A wiring harness passes the idle valve of a motorcycle engine and must be tied at two places there, one beside the valve's flange towards the engine and one beyond the flange's end, pointing away from the engine. The part shares an M4 screw with the flange: with the valve's axis as origin and the flange's outer face as datum, the screw is at (10.5, -12). Round that screw the flange's edge reaches x = 15.1 and y = -17. It has to clear the valve's round body, 21.2 mm across, and a strap on it that reaches x = 5.2 and y = -12.4; towards the engine there are 18 mm of room below the datum. Each tie may be tugged with 10 N, in rain and spray. The yearly number is 200,000.

Two ties on opposite sides of the flange's face call for a flat foot with one leg bent each way. A progressive die makes that from 1 mm DC01 steel, zinc plated against the weather.

The foot has a 4.5 mm hole for the shared screw. Its inner edge runs at a slant, 0.6 mm clear of the valve's body, and then straight at x = 6, past the strap.

The leg towards the engine is 13.5 mm wide and 16 mm long, within the 18 mm of room. The other is 9.5 mm wide and rises 11 mm. A notch separates the two bends, so each can be folded without tearing the other.

The notch leaves a neck 7.5 mm wide, which is the weakest place. A 10 N tug along the neck's length, at the top of the rising leg, gives 10 x 11.5 / (7.5 x 1²/6) = 92 MPa there, below the steel's yield.

CAD program (CadQuery, mm):

```python
"""Harness stay. z = 0 lies on the valve's flange."""

import math

import cadquery as cq

VALVE_SCREWS = [(-10.5, 12), (10.5, -12)]
STAY_T, STAY_R = 1, 1


def flange(at, out, up, width, length, t, r, corner):
    """A square bend of sheet metal. at: the middle of the edge, on the inner face; it leaves along out and turns to up."""
    s = math.sqrt(0.5)
    bend = (
        cq.Workplane("XZ")
        .moveTo(0, -t)
        .threePointArc(((r + t) * s, r - (r + t) * s), (r + t, r))
        .lineTo(r + t, length)
        .lineTo(r, length)
        .lineTo(r, r)
        .threePointArc((r * s, r - r * s), (0, 0))
        .close()
        .extrude(width / 2, both=True)
        .edges("|X and >Z")
        .fillet(corner)
    )
    return cq.Workplane(obj=bend.val().moved(cq.Plane(at, out, up).location))


stay = (
    cq.Workplane("XY")
    .polyline([(6, -10), (6, -28.5), (16, -28.5), (16, -19), (13.5, -19), (13.5, -16.5), (18, -16.5), (18, -3), (12.5, -3)])
    .close()
    .moveTo(*VALVE_SCREWS[1])
    .circle(4.5 / 2)
    .extrude(STAY_T)
)
for x, y, radius in [(6, -10, 1), (6, -28.5, 1.5), (13.5, -19, 1), (13.5, -16.5, 1), (12.5, -3, 1.5)]:
    stay = stay.edges(cq.selectors.NearestToPointSelector((x, y, STAY_T / 2))).fillet(radius)

stay = stay.union(flange((18, -9.75, 0), (1, 0, 0), (0, 0, -1), 13.5, 16, STAY_T, STAY_R, 1.5))
stay = stay.union(flange((16, -23.75, STAY_T), (1, 0, 0), (0, 0, 1), 9.5, 11, STAY_T, STAY_R, 1.5))

result = stay
```
